The lower corners of a window's insect screen need a rest. The screen stands in a groove that runs round the frame, and springs push it down. Sizes are from the corner where the groove's two floors meet.

- Groove: 9 mm wide; at the side, 10.5 mm deep on the room side and 18 mm on the weather side.
- Screen: 8 mm thick; its lower edge must sit 7 mm above the bottom floor, its side edge 13 mm from the side floor.
- It must be kept central within about 1 mm each way, and still be guided when lifted 5 mm to take it out.
- The bottom groove is also a rain gutter, with an outlet that begins 80 mm along. Insects mustn't get round the screen through the gutter's end.
- Each corner carries about 5 N.
- Wet, with sun and frost. Both corners use the same part: 40,000 a year.

One L-shaped piece does all three jobs. Its foot is 7 mm high and 30 mm long, so 17 mm of it lies under the screen and the gutter stays open well before the outlet. Its upright is 12 mm wide, which leaves 1 mm beside the screen. At 16 mm high it overlaps the screen's edge by 9 mm, and still by 4 mm when the screen is lifted. It also closes the gutter's end, but for a slit of 1 mm, as it is 8 mm thick in a 9 mm groove. That is no wider than the holes in the screen's mesh, which has 18 x 16 threads to the inch: 25.4 / 18 less a thread of 0.28 leaves 1.1 mm.

EPDM stands sun, frost and standing water, and doesn't rattle. Since the outline is flat, I cut it from 8 mm sheet with a steel-rule die, which needs no mould. The corners are rounded to 1 mm, as a bent rule gives them. Flat on both faces, it turns over to serve the other corner. It is glued in place; 5 N needs no more.

CAD program (CadQuery, mm):

```python
"""Screen bumper."""

import cadquery as cq

HEIGHT = 406
STOP = 46
SCREEN_FLOOR = 34
SCREEN_H = 324
SCREEN_D = 8
SCREEN_EDGE = (HEIGHT - SCREEN_H) / 2
BUMPER_L, BUMPER_H, BUMPER_R = 30, 16, 1  # in the sill's corners; they centre the screen and carry it clear of the gutter
SPRING_H = SCREEN_EDGE - SCREEN_FLOOR


def bumper_outline():
    """An L about the corner of the groove's floor: its foot lies under the screen and its upright beside it."""
    upright = STOP - SCREEN_FLOOR
    return [(0, 0), (BUMPER_L, 0), (BUMPER_L, SPRING_H), (upright, SPRING_H), (upright, BUMPER_H), (0, BUMPER_H)]


bumper = (
    cq.Workplane("XY")
    .polyline(bumper_outline())
    .close()
    .extrude(SCREEN_D / 2, both=True)
    .edges("|Z")
    .fillet(BUMPER_R)
)

result = bumper
```
